A slow vehicle carries a sliding bumper round its nose. This part is its outermost skin, the first thing that a shoe or a box touches.

Datum: the vehicle's centre line, and the cross line through the bumper's guide screws.
- Guide screws: 8 mm shoulders, two on each side, at 83 and 127 above the floor. Their heads are 13 across and reach 228.5 from the centre line. The bumper slides back 110 along them.
- Stainless pads on an inner band: outer faces 221 from the centre line, from 14 behind the screws to 124 in front, 55 to 155 high.
- The inner band's nose is 383 in front of the screws.
- The body's lip is 215 from the centre line and 338 in front. This part must be touched first at the nose and on both flanks.
- The bumper slides under a deck whose underside is at 160.
- After a touch the vehicle runs on by up to 108, which the bumper must take up.
- Springs resist with up to 122 N. Scuffs are daily.
- 200 a year.

Scuffs would soon strip paint, so the band is bare 304 stainless, 1.5 mm thick, which also welds to the stainless pads. It is laser-cut flat with its slots and then rolled; no press tool is needed.

It is 100 mm high, from 55 to 155 mm above the floor, as the pads are, so its top lies 5 mm below the deck's underside.

The nose is an arc of 192 mm radius over 100 degrees. Larger arcs of about 311 mm lead from it into straight flanks. The tip stands 470 mm in front of the screws, 132 mm ahead of the lip and 85 mm clear of the inner band, so a knock can flex it. The flanks lie 222.5 mm from the centre line, 7.5 mm outside the lip; the guide screws' heads stand 6 mm further out.

On plain flanks a flat-sided box alongside would touch those fixed heads first, and the flanks would miss their need by 6 mm. So each flank has two stainless bars, 16 x 8 mm and as long as the pads (138 mm), welded on along its lower and upper edges after rolling. They stand 2 mm outside the heads and pass them with 5.5 mm to spare. The lower bar reaches from 55 to 71 mm above the floor, below all the heads, so a shoe or a low box meets it first too.

The run-on sets how far forward the nose stands. With the tip only 410 mm in front of the screws, anything taller than 160 mm would meet the lip after 72 mm of stroke, and after only 52 mm at the shoulders, while the vehicle runs on by up to 108 mm: 56 mm too little. The whole nose therefore stands 60 mm further forward than that, on longer flanks. That gives at least 112 mm all round.

Each flank has two slots, 118 x 8.4 mm: the stroke of 110 mm plus the 8 mm shoulder. They lie wholly in the straight part, so rolling doesn't distort them. The ends have 4 mm corners, and so have the bars.

The model, in FreeCAD:

```python
"""Outer band. The nose points to -y, the guide screws stand at y = -170, and z = 0 is the floor."""

import math

import FreeCAD as App
import Part
from FreeCAD import Vector


def sin(angle):
    return math.sin(math.radians(angle))


def cos(angle):
    return math.cos(math.radians(angle))


def polar(radius, angle, about=(0, 0)):
    return (about[0] + radius * cos(angle), about[1] + radius * sin(angle))


SIDES = (1, -1)
NOSE_ANGLE, NOSE_FLAT = 50, 4  # where the nose's arc ends, in degrees off the tip, and the flat before the shoulder's begins
BAND_Z, BAND_HIGH, BAND_T = 55, 100, 1.5
OUTER_BAND = (222.5, -640, 192)  # half width, front and radius of the nose, which keeps at least 112 ahead of the body's lip
BAR_HIGH, BAR_T = 16, 8  # the flanks' bars, which stand 2 outside the guide screws' heads
BUMPER_Z, BUMPER_Y, SHOULDER = BAND_Z + BAND_HIGH / 2, -170, (8, 8)  # SHOULDER: diameter and length of the guide screws' shoulders
BUMPER_SCREWS = [BUMPER_Z - side * 22 for side in SIDES]
BUMPER_TRAVEL = 110
BAND_PAD = BUMPER_TRAVEL + 28
BAND_END = BUMPER_Y + (BAND_PAD - BUMPER_TRAVEL) / 2


def shoulder(half, front, nose):
    """Radius and centre of the arc that leads from a pointed nose into its straight side at +x."""
    x, y = nose * sin(NOSE_ANGLE) + NOSE_FLAT * cos(NOSE_ANGLE), front + nose * (1 - cos(NOSE_ANGLE)) + NOSE_FLAT * sin(NOSE_ANGLE)
    radius = (half - x) / (1 - sin(NOSE_ANGLE))
    return radius, (half - radius, y + radius * cos(NOSE_ANGLE))


def prow(z, outline, thick, back):
    """The edge of a rolled strip with a pointed nose and straight sides."""
    (half, front, nose), (radius, centre) = outline, shoulder(*outline)
    paths = []
    for inset in (0, thick):
        tip = [Vector(*polar(nose - inset, 270 + turn, (0, front + nose)), z) for turn in (-NOSE_ANGLE, 0, NOSE_ANGLE)]
        path = [Part.Arc(*tip).toShape()]
        for side in SIDES:
            flank = []
            for angle in (270 + NOSE_ANGLE, 315 + NOSE_ANGLE / 2, 360):
                x, y = polar(radius - inset, angle, centre)
                flank.append(Vector(side * x, y, z))
            leg = [
                Part.makeLine(tip[2] if side > 0 else tip[0], flank[0]),
                Part.Arc(*flank).toShape(),
                Part.makeLine(flank[2], Vector(side * (half - inset), back, z)),
            ]
            path = path + leg if side > 0 else leg[::-1] + path
        paths.append(path)
    outer, inner = paths
    right, left = [Part.makeLine(Vector(side * half, back, z), Vector(side * (half - thick), back, z)) for side in SIDES]
    return Part.Face(Part.Wire([*outer, right, *inner[::-1], left]))


def slots(x, spots, long, wide, amount):
    solids = []
    reach, r = (long - wide) / 2, wide / 2
    for y, z in spots:
        a, b = Vector(x, y - reach, z - r), Vector(x, y + reach, z - r)
        c, d = Vector(x, y + reach, z + r), Vector(x, y - reach, z + r)
        outline = Part.Wire([
            Part.makeLine(a, b),
            Part.Arc(b, Vector(x, y + reach + r, z), c).toShape(),
            Part.makeLine(c, d),
            Part.Arc(d, Vector(x, y - reach - r, z), a).toShape(),
        ])
        solids.append(Part.Face(outline).extrude(Vector(amount, 0, 0)))
    return solids


def bumper_slots(depth):
    """The shoulder screws stand at the rear ends of these slots until the bumper is pushed."""
    spots = [(BUMPER_Y - BUMPER_TRAVEL / 2, height) for height in BUMPER_SCREWS]
    return slots(-depth, spots, BUMPER_TRAVEL + SHOULDER[0], SHOULDER[0] + 0.4, 2 * depth)


outline = OUTER_BAND
back = BAND_END

strip = prow(BAND_Z, outline, BAND_T, back).extrude(Vector(0, 0, BAND_HIGH))
strip = strip.makeFillet(4, [edge for edge in strip.Edges if edge.Length < 1.1 * BAND_T and edge.CenterOfMass.y > back - 1])
for slot in bumper_slots(outline[0] + 1):
    strip = strip.cut(slot)

bars = []
for side in SIDES:  # a bar along the lower and the upper edge of each flank
    for end in SIDES:
        corner = Vector(
            side * (outline[0] + BAR_T / 2) - BAR_T / 2,
            BUMPER_Y - BUMPER_TRAVEL / 2 - BAND_PAD / 2,
            BUMPER_Z + end * (BAND_HIGH - BAR_HIGH) / 2 - BAR_HIGH / 2,
        )
        bar = Part.makeBox(BAR_T, BAND_PAD, BAR_HIGH, corner)
        bars.append(bar.makeFillet(4, [edge for edge in bar.Edges if edge.BoundBox.XLength > 1]))

result = strip.multiFuse(bars).removeSplitter()
Part.show(result)
```
